A gripper for die castings hangs from a robot's tool flange in a welded frame, and this is the frame's front wall. Heights are below the flange's face, on the wall's centre line. The frame's top plate ends at 60 mm, and its side plates stand 154 mm apart. At 365 mm the gripper's hub bolts on: 140 mm across, with a 79.6 mm spigot and six M10 screws on a 112 mm circle, the first 30° from level. At 150 mm sits a valve block on four M6 screws, 130 × 70 mm apart, which reach 10 mm in. A stuck casting can pull the hub with 800 N along its axis. Hot spray; 800 a year.

The pull bends the wall between the side plates. Taken as a beam of 154 mm span, 12 mm thick, it sees under 40 MPa even at the section through the spigot's hole and two screw holes. S235 is enough, and it welds well.

Twelve millimetres also gives the valve block's M6 screws their full 10 mm of thread, so they need no nuts inside the frame. The plate is a plain laser-cut rectangle of 154 × 405 mm, and it ends 30 mm below the hub. It has no play to drop between the side plates, so they are clamped against its edges for welding, and its width sets their gap. The spigot centres in an 80 mm hole, so the screws, in 11 mm holes, only clamp. All holes are finished before welding, and the wall is painted with the frame.

CAD program (build123d, mm):

```python
"""Hanger front."""

import math
from itertools import count
from typing import NamedTuple
from build123d import *

CLEARANCE = {3: 3.4, 4: 4.5, 5: 5.5, 6: 6.6, 8: 9, 10: 11, 12: 13.5, 16: 17.5, 24: 26}  # ISO 273, medium


class Bolts(NamedTuple):
    """A set of socket screws: size, length, spots, and the spot of the dowel that clocks the joint."""
    m: int
    length: int
    spots: tuple
    dowel: tuple = ()


def polar(r, angle, about=(0, 0)):
    return about[0] + r * math.cos(math.radians(angle)), about[1] + r * math.sin(math.radians(angle))


def ring(d, count, start=0, step=None):
    """Spots on a pitch circle."""
    return tuple(polar(d / 2, start + k * (step or 360 / count)) for k in range(count))


def grid(w, h, about=(0, 0)):
    """Spots at the corners of a rectangle."""
    return tuple((about[0] + a * w / 2, about[1] + b * h / 2) for a, b in ((1, 1), (-1, 1), (-1, -1), (1, -1)))


ADAPTER_T = 45
HANGER_T = 15
FRONT_T = 12
HANGER_HALF = 77
HANGER_END = -465
HANGER_TOP = -ADAPTER_T - HANGER_T
GRIP_Z = -365
STAR_PILOT = 80
HUB_BOLTS = Bolts(10, 35, ring(112, 6, 30))
VALVE_Z = -150
VALVE_BOLTS = Bolts(6, 20, grid(130, 70))


def outline(corners):
    """A face through corners (x, y) or (x, y, radius)."""
    with BuildSketch() as flat:
        points = [c[:2] for c in corners]
        turn = sum(a[0] * b[1] - a[1] * b[0] for a, b in zip(points, points[1:] + points[:1]))
        Polygon(*(points if turn > 0 else points[::-1]), align=None)
        for x, y, *radius in corners:
            if radius:
                fillet(flat.vertices().sort_by_distance((x, y, 0))[0], radius[0])
    return flat.sketch


def plate(flat, thickness, *holes):
    """A flat piece with round holes, each (d, spots)."""
    with BuildPart() as piece:
        with BuildSketch():
            add(flat)
            for d, spots in holes:
                with Locations(*spots):
                    Circle(d / 2, mode=Mode.SUBTRACT)
        extrude(amount=thickness)
    return piece.part


def shifted(spots, y):
    return tuple((a, b + y) for a, b in spots)


flat = outline(((-HANGER_HALF, HANGER_END), (HANGER_HALF, HANGER_END), (HANGER_HALF, HANGER_TOP), (-HANGER_HALF, HANGER_TOP)))

result = plate(flat, FRONT_T, (STAR_PILOT, ((0, GRIP_Z),)), (CLEARANCE[10], shifted(HUB_BOLTS.spots, GRIP_Z)), (6, shifted(VALVE_BOLTS.spots, VALVE_Z)))
```
